Design the pivot on which a robot's crank arm rocks inside its lower arm. It stays fixed in the crank arm and carries a bearing.

Measured in mm from the floor of a round recess in the crank arm's hub, inward along the axis:
- Crank arm, ductile iron: bore of 96 from 0 to 39; the recess is 160 across, the hub 280
- A reducer closes the recess, 7 above its floor
- Bearing: 80 bore, 140 outside, 40 wide, from 51 to 91; its inner ring needs a shoulder of about 91
- A sealing cap begins at 96
- Worst radial load: 55 kN at the bearing's middle, reversing
- The shaft must not creep in its bore or move inward
- 400 a year

A reversing 55 kN works a loose shaft free, so it is pressed in with 0.12 to 0.14 mm of interference over 39 mm. A flange of 110 × 5 meets the recess floor and stops it moving inward; 2 mm remain below the reducer.

The load acts 51.5 mm from the middle of the seat and takes up to 83 MPa off one side at its mouth: 2 × 55 kN / (π × 96 × 39) × (1 + 6 × 51.5 / 39). With 0.08 mm and a 50 mm bore the seat would grip with only 52 MPa; it would open there at each reversal, and the shaft could work loose. So the seat is ground 0.12 to 0.14 mm over the measured bore of the crank arm, and the shaft is solid but for a vent of 8 mm; it grips with 100 MPa or more. The seat runs 1 mm past the mouth, so that its lead-in takes nothing off the grip there.

The vent lets out the air that the bearing would otherwise press against the sealing cap as it goes into the lower arm.

Past the crank arm the shaft drops to 92, which gives the bearing its shoulder at 51. The seat is 0.03 over 80 and ends at 92, clear of the cap.

The load acts 20 mm from that shoulder: 55 kN × 20 mm over a section modulus of 50,300 mm³ is 22 MPa. Bending alone would leave room for a 50 mm bore, which would save 1.5 kg, but the grip of the press seat does not: even with 0.12 mm it would fall to 78 MPa.

I choose 42CrMo4 bar. Press seat and bearing seat are turned in one chucking so that they run true to each other, then ground.

The part in OpenSCAD (millimetres):

```openscad
// Outer shaft.

$fn = 240;

LEAD_IN = 0.8;
TIGHT = 0.04;  // a pressed shaft is so much over its hole; this one is drawn three times that, and ground up to 0.02 more
K5 = 0.01;  // a pressed bearing's seat is so much over its bore; this one three times that
OUTER_BEARING_BORE = 80;
OUTER_SHAFT_SEAT = 96;

OUTER_BEARING_Z = 51;
// The press seat runs 1 past its bore, and the hole of 8 is a vent
START = -5;  // z of the lower end, then steps of [diameter, z where it ends]
OUTSIDE = [
    [110, 0],
    [OUTER_SHAFT_SEAT + 3 * TIGHT, 40],
    [92, OUTER_BEARING_Z],
    [OUTER_BEARING_BORE + 3 * K5, 92]
];
VENT = 8;

// The half section of a turned piece, with a lead-in on each outside corner
module profile_of(start, outside, bore) {
    top = outside[len(outside) - 1][1];
    polygon(concat(
        [
            [bore / 2 + LEAD_IN, start],
            [outside[0][0] / 2 - LEAD_IN, start]
        ],
        [for (i = [0 : len(outside) - 1])
            let (r = outside[i][0] / 2, end = outside[i][1])
            each [
                [r, i == 0 ? start + LEAD_IN : outside[i - 1][1]],
                [r, end - LEAD_IN],
                [r - LEAD_IN, end]
            ]
        ],
        [
            [bore / 2 + LEAD_IN, top],
            [bore / 2, top - LEAD_IN],
            [bore / 2, start + LEAD_IN]
        ]
    ));
}

rotate_extrude()
    profile_of(START, OUTSIDE, VENT);
```
